Three of these mounts carry a 42 g camera gimbal and keep vehicle vibration above 100 Hz away from it, which asks for about 1 N/mm each along the mount's axis. Heights count from the underside of the gimbal's 2 mm base plate. The mount sits in a 3.6 mm hole there, with a recess 5.5 mm wide and 1 mm deep from below, and nothing may stand out underneath. At 6 mm it holds a flat metal tab 0.8 mm thick, which is pushed in from the side; the tab's neck is 3 mm wide and 2.6 mm long, between a 4.1 mm barb and a 4.9 mm shoulder. A knock pulls with up to 6 N. Workshop staff change the mounts by hand, and 4,500 are used a year.

A solid rubber plug this short would be too stiff, so the mount is a hollow bellows: two beads 4.8 mm across with a 3.6 mm waist between them, and a wall of about 0.55 mm. In silicone of 35 Shore A I expect 0.95 N/mm, still to be measured. It is compression moulded and peeled off its core, which the soft rubber allows.

A 5.4 mm flange fills the recess, and the 3.8 mm neck is squeezed in the 3.6 mm hole. A flange 1.1 mm thick would hold about 10 N by my estimate, but in the 1 mm recess its rim would stand out underneath by up to 0.1 mm. So the flange is 0.9 mm thick and ends 0.1 mm inside the recess. In proportion to its thickness, it should hold about 8 N against the 6 N pull; this also needs a test.

The head's slot is 2.8 mm wide and 0.7 mm high, a little tighter than the tab, so the tab can't rattle. The head is 2.6 mm long there, to fill the tab's neck.

Above it stands a tapered tail with an eye and a grip, which makes the mount 12.4 mm high in all. Staff push it through the hole from below and pull the mount into place.

The model, in FreeCAD:

```python
"""Damper."""

import math

import FreeCAD as App
import Part
from FreeCAD import Vector

BASE_T = 2
SEAT_HOLE = 3.6
SEAT_RECESS_H = 1
DAMPER_FLANGE_D, BEAD_D, WAIST_D, WAIST_Z = 5.4, 4.8, 3.6, 3.8
DAMPER_WALL, HOLLOW_RISE, HOLLOW_WAIST = 0.55, 0.2, 0.8  # the hollow begins to bulge so far above the base, and is straight so long at the waist
SQUEEZE = 0.1  # the rubber is moulded this much tighter than base and tab
FLANGE_Z = 0.2  # the flange's underside as moulded; the squeeze draws it down by up to 0.1, still inside the recess
HEAD_D, HEAD_W, HEAD_Z, HEAD_TOP, HEAD_R = 4.4, 2.6, 5.5, 7.8, 0.3
TAIL_W, TAIL_FOOT, TAIL_TIP, TAIL_TOP = 2, 3.2, 1.5, 11.8
EYE_FOOT, EYE_TIP, EYE_TOP = 1.2, 0.7, 10.2
GRIP, GRIP_R = (2.7, 1.9, 0.8), 0.5
TAB_T = 0.8
TAB_Z = 6
TAB_NECK = 3


def polyline(*points):
    """The straight edges through points (x, y, z)."""
    return Part.makePolygon([Vector(*p) for p in points]).Edges


def arc(start, middle, end):
    """The arc through three points (x, y, z)."""
    return Part.Arc(Vector(*start), Vector(*middle), Vector(*end)).toShape()


def turned(edges):
    """The closed profile, revolved about the z axis."""
    return Part.Face(Part.Wire(edges)).revolve(Vector(0, 0, 0), Vector(0, 0, 1), 360)


def damper_hollow():
    """The damper's inside, which follows its two beads."""
    bore, bulge, roof = WAIST_D / 2 - DAMPER_WALL, BEAD_D / 2 - DAMPER_WALL, TAB_Z - DAMPER_WALL
    low, waist, roof_r = BASE_T + HOLLOW_RISE, (WAIST_Z - HOLLOW_WAIST / 2, WAIST_Z + HOLLOW_WAIST / 2), (bore + bulge) / 2
    edges = polyline((roof_r, 0, roof), (0, 0, roof), (0, 0, 0), (bore, 0, 0), (bore, 0, low))
    edges.append(arc((bore, 0, low), (bulge, 0, (low + waist[0]) / 2), (bore, 0, waist[0])))
    edges += polyline((bore, 0, waist[0]), (bore, 0, waist[1]))
    edges.append(arc((bore, 0, waist[1]), (bulge, 0, roof - DAMPER_WALL), (roof_r, 0, roof)))
    return turned(edges)


hollow, bead, neck, groove = damper_hollow(), (WAIST_Z - BASE_T) / 2, SEAT_HOLE / 2 + SQUEEZE, SEAT_RECESS_H + SQUEEZE

head_r, bend = HEAD_D / 2, HEAD_R * (1 - math.sqrt(0.5))
section = polyline((head_r, 0, HEAD_Z), (head_r, 0, HEAD_TOP - HEAD_R))
section.append(arc((head_r, 0, HEAD_TOP - HEAD_R), (head_r - bend, 0, HEAD_TOP - bend), (head_r - HEAD_R, 0, HEAD_TOP)))
section += polyline((head_r - HEAD_R, 0, HEAD_TOP), (0, 0, HEAD_TOP), (0, 0, FLANGE_Z), (DAMPER_FLANGE_D / 2, 0, FLANGE_Z),
                    (DAMPER_FLANGE_D / 2, 0, groove), (neck, 0, groove), (neck, 0, BASE_T), (head_r - 0.1, 0, BASE_T))
section.append(arc((head_r - 0.1, 0, BASE_T), (BEAD_D / 2, 0, BASE_T + 0.8 * bead), (WAIST_D / 2, 0, WAIST_Z)))
section.append(arc((WAIST_D / 2, 0, WAIST_Z), (BEAD_D / 2, 0, WAIST_Z + 1.2 * bead), (head_r, 0, HEAD_Z)))
damper = turned(section)

for side in (-1, 1):
    damper = damper.cut(Part.makeBox(HEAD_D, HEAD_D, HEAD_TOP, Vector(side * (HEAD_W + HEAD_D) / 2 - HEAD_D / 2, -HEAD_D / 2, TAB_Z)))
slot_w = TAB_NECK - 2 * SQUEEZE
damper = damper.cut(Part.makeBox(HEAD_D, slot_w, TAB_T - SQUEEZE, Vector(-HEAD_D / 2, -slot_w / 2, TAB_Z)))

# pull tail with its eye
x = -TAIL_W / 2
outline = polyline((x, -EYE_TIP / 2, EYE_TOP), (x, -EYE_FOOT / 2, HEAD_TOP), (x, -TAIL_FOOT / 2, HEAD_TOP), (x, -TAIL_TIP / 2, TAIL_TOP),
                   (x, TAIL_TIP / 2, TAIL_TOP), (x, TAIL_FOOT / 2, HEAD_TOP), (x, EYE_FOOT / 2, HEAD_TOP), (x, EYE_TIP / 2, EYE_TOP))
outline.append(arc((x, EYE_TIP / 2, EYE_TOP), (x, 0, EYE_TOP + EYE_TIP / 2), (x, -EYE_TIP / 2, EYE_TOP)))
tail = Part.Face(Part.Wire(outline)).extrude(Vector(TAIL_W, 0, 0))

grip = Part.makeBox(*GRIP, Vector(-GRIP[0] / 2, -GRIP[1] / 2, TAIL_TOP))
grip = grip.makeFillet(GRIP_R, [e for e in grip.Edges if e.BoundBox.ZLength > GRIP[2] / 2])
grip = grip.makeFillet(GRIP_R / 2, [e for e in grip.Edges if e.CenterOfMass.z > TAIL_TOP + GRIP[2] - 0.001])

result = damper.fuse(tail).fuse(grip).cut(hollow).removeSplitter()
Part.show(result)
```
